The filler cap of a 16 litre spray tank on a drone needs a vent. As the pump draws off 2.3 L/min, air has to get in without sucking the tank flat; 1 kPa below outside pressure is acceptable. Little should splash out when the craft banks.

The cap's top is 2.5 mm thick, with an 8 mm hole in the middle. A peg, 6 mm thick and 3 high, stands on the cap 37 mm from that hole, so that the vent can't be lost in the field. People will pull it out with wet gloves to rinse it, and push it back by feel. It meets pesticides, sun and 40 °C heat. One per craft, 400 a year.

Plug and tether are one silicone moulding: soft enough to snap in, and steady in sun and heat.

The vent is a 1.6 mm hole at the top of a 4 mm bore. At 2.3 L/min air passes it at about 19 m/s, which costs some 0.6 kPa, within the limit, while so small a hole lets little liquid out.

Below the cap a barb swells to 9.2 mm and tapers to 7.4 at its tip, so the plug finds the 8 mm hole by feel and then holds. The neck is slightly over 8 mm and seals by its squeeze. Above, a knob 9.5 mm high and a tab at the side give a wet glove something to pull.

The tether is a strip 5 mm wide and 2 thick, 37 mm long to the centre of a ring. Its 5.8 mm hole stretches over the 6 mm peg, but so slight a stretch, 0.2 mm, holds with only about 1 N when wet, and a tug at the plug would draw the ring off a plain peg and lose the vent. So the peg gets a head as the plug is fitted: once the ring is on, the 1 mm of peg that stands above it is pressed hot to 7.5 mm wide and about 0.6 thick, a heat that silicone bears. To come off, the hole would have to stretch by 1.7 mm, or 29%, and it is then held by the head's edge, no longer by wet friction alone. The flat underside of strip and ring lets the mould part simply.

The part in build123d (millimetres):

```python
"""Vent plug. Stands on the cap's top, with a breather hole; its tether runs along x to a ring on the peg."""

import math
from build123d import *

CAP_WALL = 2.5
VENT_D, TETHER_AT, PEG_D = 8, (-33, 17), 6


def outline(points, plane=Plane.XY):
    """A face through corners (x, y) or (x, y, radius)."""
    if sum(a[0] * b[1] - b[0] * a[1] for a, b in zip(points, points[1:] + points[:1])) < 0:
        points = points[::-1]
    with BuildSketch(plane) as s:
        Polygon(*(p[:2] for p in points), align=None)
        for x, y, r in (p for p in points if len(p) == 3):
            fillet(s.vertices().sort_by_distance((x, y, 0))[0], r)
    return s.sketch


def section(outside, inside=None):
    """Half the section of a turned piece, from its (radius, z) lines."""
    inside = inside or [(0, outside[0][1]), (0, outside[-1][1])]
    return outline([*outside, *reversed(inside)], Plane.XZ)


reach = math.hypot(*TETHER_AT)
with BuildPart() as p:
    with BuildSketch():
        Circle(10)
        Rectangle(reach, 5, align=(Align.MIN, Align.CENTER))
        with Locations((reach, 0)):
            Circle(7.5)
            Circle(PEG_D / 2 - 0.1, mode=Mode.SUBTRACT)  # once it is on, the peg's end is pressed hot to a head 7.5 wide
        with Locations((-11, 0)):
            Circle(4)
    extrude(amount=2)
    barb = [(VENT_D / 2 - 0.3, -6), (VENT_D / 2 + 0.6, -CAP_WALL - 0.6), (VENT_D / 2 + 0.1, -CAP_WALL)]
    revolve(section([*barb, (VENT_D / 2 + 0.2, 0), (7, 0), (7, 2), (6, 8), (4.5, 9.5)]), Axis.Z)
    revolve(section([(2.2, -6), (2, 7), (0.8, 7), (0.8, 9.5)]), Axis.Z, mode=Mode.SUBTRACT)

result = p.part
```
